This frame holds a prosthetic thumb's drive and lets the thumb swing. From the root joint, x runs to the tip, y across, z out of the thumb's back.

- Root joint: two flanged bushes, 4.5 x 4, in a fork 9.8 wide. A 1.5 mm rod is pinned at x 2.1, z 5.1.
- M4 screw along x at z -8. Thrust bearing 9 x 4 from x -37.5, then a bush 5.5 x 3. The nut, 6 x 6 x 6.7 with side pins 12.6 across, travels from x -18 to -26, pulls 410 N and must not turn.
- Gearmotor 12 x 10 x 25.8, face at x -37, axis z 2.5, shaft to the rear, two M1.6 screws 9 apart.
- Swing: a 3 mm shaft at y -8 through (x -17.4, z -23.0) and (-34.6, -13.9), in a fixed lug 7 wide centred at (-25.3, -18.8). It sees 4.1 N m, taken by two 2.5 mm pins, 8 long, that stand parallel to the shaft in the frame's oblique front face: the lock's pawl turns on one at (x -13.2, y 5.6, z -15.0), and the other, at (-17.4, 0, -23.0), ends the swing. The pawl's spring, 4 mm across, stands 2 deep in the side at y 8, at x -10.0, z -1.8.
- Gears of module 0.5, 19 teeth on the motor and 23 on the screw, run behind the frame. A bracket carries the screw's rear bush. It seats at y 6.8 with two M2 screws at x -31.2 and -26.4, z -13.9.
- Shell round the frame: an M2 screw passes through along y at x -19.7, z -13.6, and a peg, 2.75 x 1.5, enters the side at y -8 at x -16, z 2.
- Magnet 4 x 2 for the swing's sensor, half sunk in the rear ear at (x -32.4, y -4, z -18.1).

150 a year.

Screw, motor, joint and swing axis must stay true to each other, so they share one block of 7075, milled and anodised. It is cut from both sides, from the back and from the gear end; a jig takes the small holes.

The nut's channel opens to one side, so that the nut drops in with its lines. At 6.8 mm high it leaves the 6.7 mm nut 0.05 on each face, which keeps it from turning. A groove for one side pin ends about 0.3 mm past the open position and serves as the homing stop. The motor lies in a bay above, with a 1.9 mm floor between, which thins to 0.8 mm over the thrust bearing, against a 1.5 mm end wall.

At the front the block narrows to an 8 mm tongue for the bushes, with a sawn slot of 1.7 for the rod. Two ears straddle the lug with a 7.1 mm gap. Only they keep the full thickness, since the swing's shaft lies at the frame's very edge. The 2.5 mm pins stand beside the front ear, where the block is solid behind the lug's gap.

CAD program (build123d, mm):

```python
"""Thumb frame, built in the brief's axes from the root joint.

Ears, lug, swing, pins, pawl spring and magnet are given in the hand's axes, whose x runs forward along the swing's shaft
and whose y is the thumb's -y; on_thumb and thumb_side bring them into the brief's.
"""

import math
from collections import namedtuple
from build123d import *

X, Y, Z = Vector(1, 0, 0), Vector(0, 1, 0), Vector(0, 0, 1)
FAR = 60  # reaches past the frame on every side
LEAD_IN = 0.3
Bore = namedtuple("Bore", "at along d depth kind sink blind", defaults=("drill", 0, False))
PITCH = {1.6: 0.35, 2: 0.4, 2.5: 0.45, 3: 0.5, 4: 0.7, 10: 1}
CLEAR = {1.6: 1.8, 2: 2.4, 2.5: 2.9, 3: 3.4, 4: 4.5}
SINK = {1.6: 3, 3: 6.72, 4: 8.96}  # heads of ISO 7046 and ISO 10642
TAP_RUNOUT, DRILL_POINT, REAM_STOCK, REAM_RUNOUT = 2.5, 0.3, 0.2, 0.6  # in pitches, in diameters, then mm


def polar(radius, angle):
    return radius * math.cos(math.radians(angle)), radius * math.sin(math.radians(angle))


THUMB_ROOT, THUMB_DIP = (54, 26, -43), 28  # the drive's axis dips toward the root joint
THUMB_OPEN = 35
THUMB_FLEXION = 15
THUMB_LENGTH = 28
SWING_Y = 34
SWING_Z = -14.5
THUMB_FIRST_ROWS = [(-6, -8.5, 8.5, -10, 8, 3, 0), (8, -8.5, 8.5, -9.5, 7.7, 3, 0), (17, -8.5, 8.5, -8.8, 7.6, 3, 0), (24, -8.5, 8.5, -7.6, 8, 3, 0), (35, -8.5, 8.5, -7, 8.2, 3, 0)]
SEAM = 0.1
MOUND_SCREWS = [((-19.7, -13.6), 9.3, 20), ((-48.8, -4.4), 2.9, 6)]  # place in the thumb's frame, seat and length
MOUND_PEG_AT, MOUND_PEG_D = (-16, 2), 3
THUMB_CREASE = 53
AXLE_D = 3
PIN_D = 2
RUNNING = 0.03
LIGHT_PRESS = 0.01
BOND = 0.02
BASE_PIN = (5.5, 33)
PIN_EAR_R = 2.4
THUMB_CRANK = (8, -95)
ROD_SLOT = 1.7
JOINT_BUSH_D = 4.5
Link = namedtuple("Link", "rows length tendon_at crease nut_home wing_at wing_tilt coils spring_free pinned_at far_side")
THUMB_LINK = Link(THUMB_FIRST_ROWS, THUMB_LENGTH, polar(*THUMB_CRANK), THUMB_CREASE, nut_home=-18, wing_at=17, wing_tilt=18.5, coils=4, spring_free=16, pinned_at=THUMB_FLEXION, far_side=1)
BASE_W = 8
BASE_R = 4.5
ROD_SAW_D, ROD_SAW_AT = 40, (20.3, -3)  # the slitting saw's centre: radius and angle
HOUSING_W = 13
CHANNEL_W = 8.5
CHANNEL_ROOF = 3.4
THRUST_D = 9
CORNER_R, WIDE_CORNER_R = 1.6, 2.6  # left by end mills of 3 and 5
FRAME_Y, EAR_HALF, EAR_X, LUG_X = (-8, 8), 2.7, (30, 49.4), (37, 44)  # ears and lug along the hand
THUMB_SCREW_Z = -8
THUMB_CHANNEL_END = -31.2
THUMB_THRUST_SEAT = -33.5
TRUNNION_RUN = (-28.5, -16.5)
MOTOR_WALL, FRAME_FRONT, FRAME_TOP, FRAME_CHIN, GUSSET_X = (-38.5, -37), (-10.3, -7.3), 5.5, -13.8, -22
SCREW_BUSH_D = 5.5
SCREW_BUSH_W = 3
BRACKET_X = (-44.6, -24)
BRACKET_Y = (6.8, 9.3)
BRACKET_SCREWS = [(-31.2, -13.9), (-26.4, -13.9)]
MODULE = 0.5
PINION_TEETH = 19
WHEEL_TEETH = 23
THUMB_MOTOR_Z = THUMB_SCREW_Z + MODULE * (PINION_TEETH + WHEEL_TEETH) / 2
FLAT_MOTOR, FLAT_MOTOR_LENGTHS, FLAT_MOTOR_SCREWS, FLAT_MOTOR_BOSS = (12, 10), (9, 15, 1.8), (-4.5, 4.5), 4  # N20: gearbox, can, terminals
MOTOR_FLOOR = THUMB_MOTOR_Z - FLAT_MOTOR[1] / 2 - 0.2
LUG_ROOM = 3.7
LUG_GAP = 5.2
LUG_PLAY = 0.05
SWING_SHAFT_X = 31.5
KNOCK_OUT = 2
MOUNT_X = (31, 49.5)
MAGNET_AT = (33.9, 30)
MAGNET_SIZE = (4, 2)
MAGNET_SEAT = 1
QUADRANT_T = 3
QUADRANT_R = 14
LOCK_PIN_D = 2.5
LOCK_PIN = 8
LOCK_PIN_DEPTH = 4
QUADRANT_FACE = MOUNT_X[1] + QUADRANT_T
SWING_STOP_R = 8
PAWL_PIVOT = (-13.6, -9.1)
RELEASE_AT = (46, -36.7)
RELEASE_WELL = 2
PAWL_SPRING_D = 4


def block(xs, ys, zs, mode=Mode.ADD):
    with Locations(tuple(sum(span) / 2 for span in (xs, ys, zs))):
        Box(*(abs(b - a) for a, b in (xs, ys, zs)), mode=mode)


def post(at, along, d, length, mode=Mode.ADD):
    with Locations(Plane(origin=at, z_dir=along)):
        Cylinder(d / 2, length, align=(Align.CENTER, Align.CENTER, Align.MIN), mode=mode)


def well(at, along, d, length):
    post(at, along, d, length, Mode.SUBTRACT)


def funnel(at, along, d, slope=0.5):
    with Locations(Plane(origin=at, z_dir=along)):
        Cone(d / 2, 0, d * slope, align=(Align.CENTER, Align.CENTER, Align.MIN), mode=Mode.SUBTRACT)


def drill(bores):
    for bore in bores:
        well(bore.at, bore.along, bore.d, bore.depth)
        if bore.blind:
            stock, runout = (PITCH[bore.d], TAP_RUNOUT * PITCH[bore.d]) if bore.kind == "tap" else (REAM_STOCK, REAM_RUNOUT) if bore.kind == "ream" else (0, 0)
            well(bore.at, bore.along, bore.d - stock, bore.depth + runout)
            funnel(Vector(bore.at) + bore.along * (bore.depth + runout), bore.along, bore.d - stock, DRILL_POINT)
        if bore.sink:
            funnel(bore.at, bore.along, bore.sink)


def side(y=0):
    """The plane of a side view at y: sketches are in x and z, and are extruded toward -Y."""
    return Plane.XZ.offset(-y)


def panel(xs, ys, radius, mode=Mode.ADD):
    with Locations((sum(xs) / 2, sum(ys) / 2)):
        RectangleRounded(xs[1] - xs[0], ys[1] - ys[0], radius, mode=mode)


def round_corners(sketch, points, radius):
    fillet([sketch.vertices().sort_by_distance((*point, 0))[0] for point in points], radius)


def both(half):
    return -half, half


def about(middle, half):
    return middle - half, middle + half


def grown(span, by):
    return span[0] - by, span[1] + by


THUMB_IN_HAND = Pos(*THUMB_ROOT) * Rot(0, THUMB_DIP, 0) * Rot(180, 0, 0)


def spot(frame, *at):
    return (frame * Pos(*at)).position


def way(frame, direction):
    return spot(frame, *direction) - frame.position


def on_thumb(x, y, z):
    """A point of the hand in the thumb's frame."""
    return spot(THUMB_IN_HAND.inverse(), x, y, z)


def thumb_side(x, z):
    point = on_thumb(x, 0, z)
    return point.X, point.Z


def cross_bore(point, d, half_width, lead_in=LEAD_IN):
    """A reamed seat for a pin that comes in from one side."""
    return Bore((point[0], half_width, point[1]), -Y, d, 2 * half_width, "ream", lead_in and d + 2 * lead_in)


def twin_seat(d, half_width, point=(0, 0)):
    """A reamed seat with a lead-in on each side."""
    return [cross_bore(point, d, half_width), Bore((point[0], -half_width, point[1]), Y, d, LEAD_IN, "chamfer", d + 2 * LEAD_IN)]


def base_pin_seat(open_angle, hand):
    """The pin slips through the first cheek and the rod's eye, and is pressed dry into the second cheek."""
    x, z = polar(BASE_PIN[0], BASE_PIN[1] + open_angle)
    mouth = (x, hand * BASE_W / 2, z)
    return [Bore(mouth, -hand * Y, PIN_D - LIGHT_PRESS, BASE_W, "ream"), Bore(mouth, -hand * Y, PIN_D + LIGHT_PRESS, (BASE_W - ROD_SLOT) / 2, "ream", PIN_D + 2 * LEAD_IN)]


MOUND_INSERTS = [(x, y, z) for ((x, z), *_), y in zip(MOUND_SCREWS, (FRAME_Y[0], -SEAM))]


def rod_saw_centre(open_angle):
    return polar(ROD_SAW_AT[0], ROD_SAW_AT[1] + open_angle)


def knuckle_tongue(open_angle):
    """Sketches the boss for the bearings and the ear for the rod's pin."""
    Circle(BASE_R)
    SlotCenterPoint(polar(BASE_PIN[0] / 2, BASE_PIN[1] + open_angle), polar(BASE_PIN[0], BASE_PIN[1] + open_angle), 2 * PIN_EAR_R)


def rod_slot(open_angle):
    x, z = rod_saw_centre(open_angle)
    well((x, -ROD_SLOT / 2, z), Y, ROD_SAW_D, ROD_SLOT)


SWING_WAY, THUMB_UP = way(THUMB_IN_HAND.inverse(), X), way(THUMB_IN_HAND.inverse(), Z)
EAR_TOP, PAWL_AT, SWING_STOP_AT = SWING_Z + EAR_HALF, (SWING_Y + PAWL_PIVOT[0], SWING_Z + PAWL_PIVOT[1]), (SWING_Y - SWING_STOP_R, SWING_Z)
FRAME_BORES = [
    *twin_seat(JOINT_BUSH_D, BASE_W / 2), *base_pin_seat(THUMB_OPEN, THUMB_LINK.far_side),
    Bore(MOUND_INSERTS[0], Y, CLEAR[2], FRAME_Y[1] - FRAME_Y[0]),
    Bore((MOUND_PEG_AT[0], FRAME_Y[0], MOUND_PEG_AT[1]), Y, MOUND_PEG_D, 2),
    *(Bore((x, BRACKET_Y[0], z), -Y, 2, 4.2, "tap", blind=True) for x, z in BRACKET_SCREWS),
    Bore(on_thumb(RELEASE_AT[0], THUMB_ROOT[1] - FRAME_Y[1], RELEASE_AT[1]), -Y, PAWL_SPRING_D + 0.2, RELEASE_WELL, "flat"),
    Bore((MOTOR_WALL[0], 0, THUMB_SCREW_Z), X, THRUST_D + 0.05, THUMB_THRUST_SEAT - MOTOR_WALL[0], "flat", THRUST_D + 2 * LEAD_IN),
    Bore((THUMB_THRUST_SEAT, 0, THUMB_SCREW_Z), X, SCREW_BUSH_D, SCREW_BUSH_W + 1, "ream", SCREW_BUSH_D + 2 * LEAD_IN),
    *(Bore((MOTOR_WALL[0], y, THUMB_MOTOR_Z), X, CLEAR[1.6], MOTOR_WALL[1] - MOTOR_WALL[0], sink=SINK[1.6]) for y in FLAT_MOTOR_SCREWS),
    Bore(on_thumb(EAR_X[1], SWING_Y, SWING_Z), -SWING_WAY, AXLE_D + RUNNING, EAR_X[1] - SWING_SHAFT_X, "ream", AXLE_D + 2 * LEAD_IN, blind=True),
    Bore(on_thumb(EAR_X[1], SWING_Y, SWING_Z), -SWING_WAY, KNOCK_OUT, EAR_X[1] - EAR_X[0] + LEAD_IN, blind=True),
    Bore(on_thumb(EAR_X[1], *PAWL_AT), -SWING_WAY, LOCK_PIN_D + BOND, LOCK_PIN_DEPTH, "ream", LOCK_PIN_D + 2 * LEAD_IN, blind=True),
    Bore(on_thumb(EAR_X[1], *SWING_STOP_AT), -SWING_WAY, LOCK_PIN_D + BOND, EAR_X[1] + LOCK_PIN - QUADRANT_FACE, "ream", LOCK_PIN_D + 2 * LEAD_IN, blind=True),
    Bore(on_thumb(*MAGNET_AT, EAR_TOP), -THUMB_UP, MAGNET_SIZE[0] + 0.1, MAGNET_SEAT, blind=True)]

(rear, wall), (block_x, front), roof = MOTOR_WALL, FRAME_FRONT, THUMB_SCREW_Z + CHANNEL_ROOF
floor = THUMB_SCREW_Z - CHANNEL_ROOF
ear_foot, lug = SWING_Z - LUG_ROOM - 1.2, grown(LUG_X, LUG_PLAY)
with BuildPart() as frame:
    with BuildSketch(side(FRAME_Y[1])) as outline:
        Polygon((rear, FRAME_TOP), (rear, FRAME_CHIN), thumb_side(EAR_X[0] + 1.5, EAR_TOP), thumb_side(EAR_X[1], EAR_TOP),
                thumb_side(EAR_X[1], SWING_Z - QUADRANT_R - 1), (front - 2, -BASE_R), (0, -BASE_R), (2, BASE_PIN[0] + 1.85), (front, FRAME_TOP), align=None)
        round_corners(outline, [(front - 2, -BASE_R)], WIDE_CORNER_R)
        knuckle_tongue(THUMB_OPEN)
    extrude(amount=FRAME_Y[1] - FRAME_Y[0] + EAR_HALF)
    with BuildSketch(side(FRAME_Y[0])):  # only the ears keep the full thickness
        Polygon(*(thumb_side(x, z) for x, z in [(EAR_X[0], 0), (EAR_X[0], ear_foot), (2 * FAR, ear_foot), (2 * FAR, -FAR), (0, -FAR), (0, 0)]), align=None)
    extrude(amount=FAR, mode=Mode.SUBTRACT)
    for hand in (-1, 1):  # tongue
        block((front, FAR), (hand * BASE_W / 2, hand * FAR), both(FAR), Mode.SUBTRACT)
    block((-FAR, BRACKET_X[1] + CORNER_R), (BRACKET_Y[0], FAR), both(FAR), Mode.SUBTRACT)  # seat for the bracket
    with BuildSketch(side(-CHANNEL_W / 2)):  # channel for nut and tendon
        panel((THUMB_CHANNEL_END, FAR), (floor, roof), WIDE_CORNER_R)
    extrude(amount=FAR, dir=Y, mode=Mode.SUBTRACT)
    with BuildSketch(side(-HOUSING_W / 2)):  # groove for the trunnion
        panel(TRUNNION_RUN, about(THUMB_SCREW_Z, CORNER_R + 0.1), CORNER_R)
    extrude(amount=FAR, dir=Y, mode=Mode.SUBTRACT)
    with BuildSketch(side(FRAME_Y[0] + LUG_GAP)):  # gap for the mount's lug, with relieved corners
        Polygon(*(thumb_side(x, z) for x, z in [(lug[0], 0), (lug[0], SWING_Z - LUG_ROOM), (lug[1], SWING_Z - LUG_ROOM), (lug[1], 0)]), align=None)
        with Locations(*(thumb_side(x, SWING_Z - LUG_ROOM + 1.1) for x in grown(lug, -1.1))):
            Circle(CORNER_R)
    extrude(amount=FAR, mode=Mode.SUBTRACT)
    with BuildSketch(Plane.XY.offset(MOTOR_FLOOR)):  # the motor's bay
        panel((GUSSET_X - 4, wall + sum(FLAT_MOTOR_LENGTHS[:2]) + 0.4), (-FLAT_MOTOR[0] / 2 - 0.2, FAR), CORNER_R)
        panel((GUSSET_X, block_x), (-FLAT_MOTOR[0] / 2 - 0.2, FLAT_MOTOR[1] / 2 + 0.2), CORNER_R)
        panel((wall, GUSSET_X), both(FAR), CORNER_R)
    extrude(amount=FAR, mode=Mode.SUBTRACT)
    with BuildSketch(Plane.YZ.offset(rear)):
        SlotCenterPoint((0, FRAME_TOP), (0, THUMB_MOTOR_Z), FLAT_MOTOR_BOSS + 0.1)
    extrude(amount=wall - rear, mode=Mode.SUBTRACT)
    rod_slot(THUMB_OPEN)
    drill(FRAME_BORES)

result = frame.part
```
